- The end bone of a prosthetic thumb, which has no joint beyond its root. It backs the soft pad that presses on objects.
- Datum: the thumb's flexion axis; first number toward the back of the thumb, second along it.
- It is held by the metal motor housing, whose fork has a gap of 10.4 mm and round ends of 7.1 mm radius about (12.7, 42).
- Two 2 mm steel pins cross the fork at (11.3, 42) and (13.0, 47.2).
- The motor's terminals end at 37.8 along the thumb.
- A silicone cover with a 1.2 mm wall is stretched over everything. Its outside ends at 66 and is about 16 mm wide at 50, narrowing to 10 mm at 64.
- 16 N on the pad, at 60 along the thumb.
- 300 a year.

Both pins of the fork go through this bone, and that makes it rigid. They stand 5.5 mm apart, so 16 N at the pad, 18 mm beyond the first pin, puts about 52 N on the second. On a 2 mm pin across 10 mm of nylon that is 2.6 MPa, so sintered PA12 is ample, and it needs no mould.

The tongue is 10 mm wide, with 0.2 mm of play on each side in the fork. It starts at 38.9 mm, just clear of the motor's terminals. The pin holes are 2.1 mm, which leaves a film of adhesive.

Beyond the fork the bone widens into the inside shape of the cover, 1.2 mm under its skin, so the pad has firm backing right across. A round hollow of 7.4 mm radius clears the fork's ends by 0.3 mm.

The model, in CadQuery:

```python
"""Thumb tip. Rigid: both pins of the fork go through its tongue."""

import math
import cadquery as cq

LENGTHS = {"Long": 46, "Medium": 42, "Short": 40}
MID_Y = 11.3
END_Y = 12.7
END_R = 7.1
STOP_PIN_R, STOP_PIN_ANGLE = 5.5, 18  # the second pin: its distance from the first, and its lean toward the back in degrees
TONGUE_W = 10
HUB_R = 3.1
GLUED_HOLE_D = 2.1
COVER_WALL = 1.2
THUMB_ROWS = [(7.7, 4.2, 13.6, 21.9, 9.5, 4.8, 3), (7.7, 4.3, 19.4, 22.2, 18.8, 4.8, 3), (8.5, 3.6, 21, 23.2, 20.6, 3.8, 3),
              (8.5, 4.1, 28, 23.6, 28, 3.6, 2.8), (8.2, 4.2, 34, 22.8, 34, 4, 2.7), (8.3, 3.9, 45, 22.4, 46, 4.4, 2.7),
              (7.9, 4.6, 50, 20.8, 50.5, 3, 2.5), (7.3, 5, 54, 17.4, 54, 3, 2.6), (6.5, 5.4, 59.5, 14.8, 60.5, 3, 2.6),
              (5, 6.6, 64, 12.8, 64.5, 2.6, 2.4), (0.4, 9.7, 66.1, 10.1, 66.1, 2, 2)]  # the cover's outside, from the flexion axis: half width; y, z on the palm side; y, z on the back; fullness of the palm and the back half


def turned(y, z, angle):
    """A point of the YZ plane, turned about X."""
    a = math.radians(angle)
    return y * math.cos(a) - z * math.sin(a), y * math.sin(a) + z * math.cos(a)


def cross_hole(d, y, z, width=40):
    """A cylinder along X, centred on the digit's middle plane."""
    return cq.Workplane("YZ", origin=(0, y, z)).circle(d / 2).extrude(width / 2, both=True)


def running(lengths):
    """The running total of some lengths, from 0."""
    run = [0]
    for length in lengths:
        run.append(run[-1] + length)
    return run


def locate(run, s):
    """The step of a running total in which s lies, and how far along that step it is, from 0 to 1."""
    k = min(sum(v <= s for v in run), len(run) - 1) - 1
    return k, (s - run[k]) / (run[k + 1] - run[k])


def rib_point(rib, t):
    """The point at angle t on a rib: a full ellipse from the palm point (y0, z0) to the back point (y1, z1)."""
    w, y0, z0, y1, z1, n0, n1 = rib
    n = n1 if math.sin(t) > 0 else n0
    u, v = (math.copysign(abs(round(c, 12)) ** (2 / n), c) for c in (math.cos(t), math.sin(t)))
    return cq.Vector(w * u, y0 + (y1 - y0) * (1 + v) / 2, z0 + (z1 - z0) * (1 + v) / 2)


def rib_wire(rib, steps=10):
    """A rib as two splines, back and palm, through evenly spaced points."""
    _, y0, z0, y1, z1, _, _ = rib
    span = cq.Vector(0, y1 - y0, z1 - z0).normalized()
    edges = []
    for half, way in ((0, 1), (1, -1)):
        fine = [rib_point(rib, math.pi * (half + k / 120)) for k in range(121)]
        run = running((b - a).Length for a, b in zip(fine, fine[1:]))
        points = [fine[0]]
        for k in range(1, steps):
            i, t = locate(run, run[-1] * k / steps)
            points.append(fine[i] + (fine[i + 1] - fine[i]) * t)
        points.append(fine[-1])
        tangent = span * (way * run[-1] / steps)
        edges.append(cq.Edge.makeSpline(points, tangents=[tangent, tangent * -1], parameters=list(range(steps + 1)), scale=False))
    return cq.Wire.assembleEdges(edges)


def eased(ribs, count):
    """Ribs at even steps, on curves that pass through the given ones without overshoot."""
    steps = [math.hypot(max(abs(b[i] - a[i]) for i in (2, 4)), max(abs(b[i] - a[i]) for i in (0, 1, 3))) for a, b in zip(ribs, ribs[1:])]
    rates = [[(v - u) / h for u, v in zip(a, b)] for a, b, h in zip(ribs, ribs[1:], steps)]
    slopes = [rates[0], *([2 * p * q / (p + q) if p * q > 0 else 0 for p, q in zip(a, b)] for a, b in zip(rates, rates[1:])), rates[-1]]
    run, out = running(steps), []
    for i in range(count):
        k, t = locate(run, run[-1] * i / (count - 1))
        h = steps[k]
        out.append([(1 + 2 * t) * (1 - t) ** 2 * a + t * (1 - t) ** 2 * h * p + t * t * (3 - 2 * t) * b + t * t * (t - 1) * h * q
                    for a, b, p, q in zip(ribs[k], ribs[k + 1], slopes[k], slopes[k + 1])])
    return out


def hull(ribs, count=16):
    """A smooth solid through ribs."""
    return cq.Workplane(obj=cq.Solid.makeLoft([rib_wire(r) for r in eased(ribs, count)]))


def inset(ribs, wall):
    """The ribs of the room inside a wall; they draw in further where the outline slopes."""
    out = []
    for k, (w, y0, z0, y1, z1, n0, n1) in enumerate(ribs):
        a, b = ribs[max(k - 1, 0)], ribs[min(k + 1, len(ribs) - 1)]
        span = cq.Vector(0, y1 - y0, z1 - z0).normalized()
        palm, back = cq.Vector(0, b[1] - a[1], b[2] - a[2]), cq.Vector(0, b[3] - a[3], b[4] - a[4])
        run = (palm + back).Length / 2
        side = wall * min(math.hypot(1, (b[0] - a[0]) / run), 1.6)
        p, q = (span * (wall / max(v.normalized().cross(span).Length, 0.6)) for v in (palm, back))
        out.append((w - side, y0 + p.y, z0 + p.z, y1 - q.y, z1 - q.z, n0, n1))
    return out


STOP_PIN_AT = turned(0, STOP_PIN_R, -STOP_PIN_ANGLE)  # the second pin, from the first

z = LENGTHS["Medium"]
tongue = (
    cq.Workplane("YZ", origin=(0, END_Y - 0.2, z - HUB_R))
    .box(3 * HUB_R, HUB_R + END_R + 1.5, TONGUE_W, centered=(True, False, True))
    .edges("|X")
    .fillet(2)
)
result = (
    hull(inset(THUMB_ROWS, COVER_WALL)[5:-1], 12)
    .cut(cross_hole(2 * END_R + 0.6, END_Y, z))
    .cut(cq.Workplane("XY").box(40, 30, z + END_R - 1, centered=(True, False, False)))
    .union(tongue)
    .cut(cross_hole(GLUED_HOLE_D, MID_Y, z))
    .cut(cross_hole(GLUED_HOLE_D, MID_Y + STOP_PIN_AT[0], z + STOP_PIN_AT[1]))
)
```
